Between two hexagonal plates, 200 mm across flats and 114 mm apart, this wall encloses the lamp box of an indoor robot and carries a pan-tilt camera of about 2.4 kg on its lid. Both plates are screwed on with M4 in the six corners, 107 mm from the axis. Four faces, at 60° and 120° to either side of the front, each take a warning lamp: a 66 x 82 mm bezel with 6 mm corners whose face stands 102 mm from the axis, and a circuit board whose back lies at 89 mm, both held by two screws from inside, 40 mm apart vertically. The front face takes a lens barrel and, behind it, a camera with a 35 mm lens, joined through the wall by M3 screws on a 35.4 mm square. Lamps and lens are centred 58 mm above the lower plate. A drive inside needs the room up to 80 mm from the axis toward the lamp faces. Sixty a year.

Pockets on four faces at different angles would need a mould with side actions. At 60 a year, sintered PA12 makes them in one piece, which is then painted.

The wall is 3 mm thick. In each corner a 12 mm column runs the full height, with a 5 mm hole, 8 deep, at both ends for melted-in M4 inserts. The six columns also stiffen the thin wall under the camera's weight.

Each lamp sits in a pocket 14 mm deep with its own 2 mm floor, which keeps most of its light out of the box. The pocket is 0.15 mm larger than the bezel all round. Two 7 mm posts carry the board at 89 mm and guide the screws from inside, so no screw shows. They start 83 mm from the axis and clear the drive. A 20 x 16 mm window in the floor passes the lamp's plug.

The front face has a 36 mm hole for the lens and four 3.4 mm screw holes.

CAD program (build123d, mm):

```python
"""Box shell. The front faces -y; z = 0 is the underside of the lower plate, 4 below the shell."""

import math
from functools import cache
from build123d import *

WALL = 3
BOND = 0.15
BOX_H = 122
BOX_FLATS = 200
BOX_PLATE = 4
BOX_CORNER = 5
BOX_BOSSES = 214
EYE_Z = 62
BARREL_HOLES = 35.4
LAMP_SIZE = (66, 82)
RED = (60, -60)
BLUE = (120, -120)
LAMP_SEAT = 89
LAMP_SCREWS = [(0, -20), (0, 20)]
CLEAR = {2: 2.4, 2.5: 2.9, 3: 3.4, 4: 4.5, 5: 5.5, 6: 6.6, 8: 9}
CUT, SIDES, HERE = Mode.SUBTRACT, (1, -1), [(0, 0)]
FLIP = Rot(180, 0, 0)
FRONT = Rot(90, 0, 0)


def polar(r, angle):
    """A place at `angle` from the front, toward the robot's left (+x)."""
    return r * math.sin(math.radians(angle)), -r * math.cos(math.radians(angle))


def circle_of(d, count, first=0):
    return [polar(d / 2, first + 360 * k / count) for k in range(count)]


def corners(w, h=None, at=(0, 0)):
    return [(at[0] + i * w / 2, at[1] + j * (h or w) / 2) for i in SIDES for j in SIDES]


def level(points, z=0, turn=Location()):
    return [Pos(x, y, z) * turn for x, y in points]


def facing(angle, r=0, z=0):
    """A frame on an upright wall at `angle`: x across, y up, z outward."""
    return Rot(0, 0, angle) * Pos(0, -r, z) * FRONT


def prism(sketch, z0, z1, mode=Mode.ADD, at=Location()):
    add(extrude(sketch.moved(Pos(0, 0, z0)), z1 - z0, dir=(0, 0, 1), mode=Mode.PRIVATE).moved(at), mode=mode)


def rod(d, z0, z1, places=HERE, mode=Mode.ADD):
    with Locations(*[(p if isinstance(p, Location) else Pos(*p)) * Pos(0, 0, (z0 + z1) / 2) for p in places]):
        Cylinder(d / 2, abs(z1 - z0), mode=mode)


def drill(d, places, depth):
    rod(d, -depth, 0, places, CUT)


def rounded(w, h, radius, *places, angle=0):
    with BuildSketch() as outline:
        with Locations(*(places or HERE)):
            SlotOverall(max(w, h), min(w, h), rotation=angle + 90 * (h > w)) if radius is None else RectangleRounded(w, h, radius, rotation=angle)
    return outline.sketch


def hexagon(flats, radius=0):
    with BuildSketch() as outline:
        RegularPolygon(flats / 2, 6, major_radius=False)
        if radius:
            fillet(outline.vertices(), radius)
    return outline.sketch


BOX_XY = circle_of(BOX_BOSSES, 6, 30)
LID_Z = BOX_H - BOX_PLATE
BOX_WALL = BOX_FLATS / 2
LAMP_BOSS = 6


@cache
def make_box_shell():
    w, h = LAMP_SIZE[0] + 2 * BOND, LAMP_SIZE[1] + 2 * BOND
    with BuildPart() as shell:
        prism(hexagon(BOX_FLATS, BOX_CORNER), BOX_PLATE, LID_Z)
        prism(hexagon(BOX_FLATS - 2 * WALL, 2), BOX_PLATE, LID_Z, CUT)
        rod(12, BOX_PLATE, LID_Z, BOX_XY)
        drill(5, level(BOX_XY, LID_Z) + level(BOX_XY, BOX_PLATE, FLIP), 8)
        for angle in RED + BLUE:
            wall = facing(angle, 0, EYE_Z)
            prism(rounded(w + 4, h + 4, 8), LAMP_SEAT - 5, BOX_WALL - 1, at=wall)
            prism(rounded(w, h, 6), LAMP_SEAT - 3, BOX_WALL, CUT, wall)
            rod(7, LAMP_SEAT - LAMP_BOSS, LAMP_SEAT, [wall * Pos(*p) for p in LAMP_SCREWS])
            drill(2.6, [wall * Pos(*p, LAMP_SEAT) for p in LAMP_SCREWS], LAMP_BOSS)
            prism(rounded(20, 16, 3), LAMP_SEAT - 5, LAMP_SEAT, CUT, wall)
        eye = facing(0, BOX_WALL, EYE_Z)
        drill(36, [eye], WALL)
        drill(CLEAR[3], [eye * Pos(*p) for p in corners(BARREL_HOLES)], WALL)
    return shell.part


result = make_box_shell()
```
